The drive wheel of a transfer cart has a polyurethane tyre on a steel band, pressed onto an iron rim. A flange stops the band on one side. Something must keep it from creeping off the other side when the cart swings round.
- Rim: seat 240 mm in diameter, flat end face from 200 to 236 mm, flush with the band's edge.
- Band: 240 mm inside, 256 mm outside. The tread begins outside it and must not be touched.
- Iron behind the face allows M8 threads 17 mm deep on a 220 mm circle.
- Side push up to 2 kN.
- Fixed steel passes 14 mm from the rim's face.
- The tyre is replaced when worn. Indoor floors, sometimes wet with oil.
- 120 a year.

A flat ring screwed to the rim's face is enough, because the press fit does the daily holding. Its outside diameter of 250 mm overlaps the band by 5 mm all round yet stays 3 mm inside the band's outer edge, clear of the tread. The 200 mm bore ends where the rim's face ends.

Six M8 button-head screws hold it, in 9 mm holes. If the whole 2 kN fell on one screw's share of the ring, the lever from band to screw circle is 13 mm and the stress about 41 MPa, so 6 mm of S235 will do. Ring and heads together stand 10.4 mm proud, within the 14 mm available.

It is laser-cut and zinc plated, with no machining. Once the wheel is off its shaft, taking out six screws frees the tyre for pressing off.

The model, in CadQuery:

```python
"""Tyre ring. Keeps the tyre against the flange when the wheel is pushed sideways."""

import cadquery as cq

tyre_ring_bore = 200
tyre_ring_t = 6
tyre_ring_pcd = 220
rim_flange_d = 250
clear = {3: 3.2, 4: 4.5, 5: 5.5, 6: 6.6, 8: 9, 10: 11, 12: 13.5, 16: 17.5}

keeper = (
    cq.Workplane("XY")
    .circle(rim_flange_d / 2)
    .circle(tyre_ring_bore / 2)
    .extrude(tyre_ring_t)
    .cut(
        cq.Workplane("XY")
        .polarArray(tyre_ring_pcd / 2, 0, 360, 6)
        .circle(clear[8] / 2)
        .extrude(tyre_ring_t)
    )
)

result = keeper
```
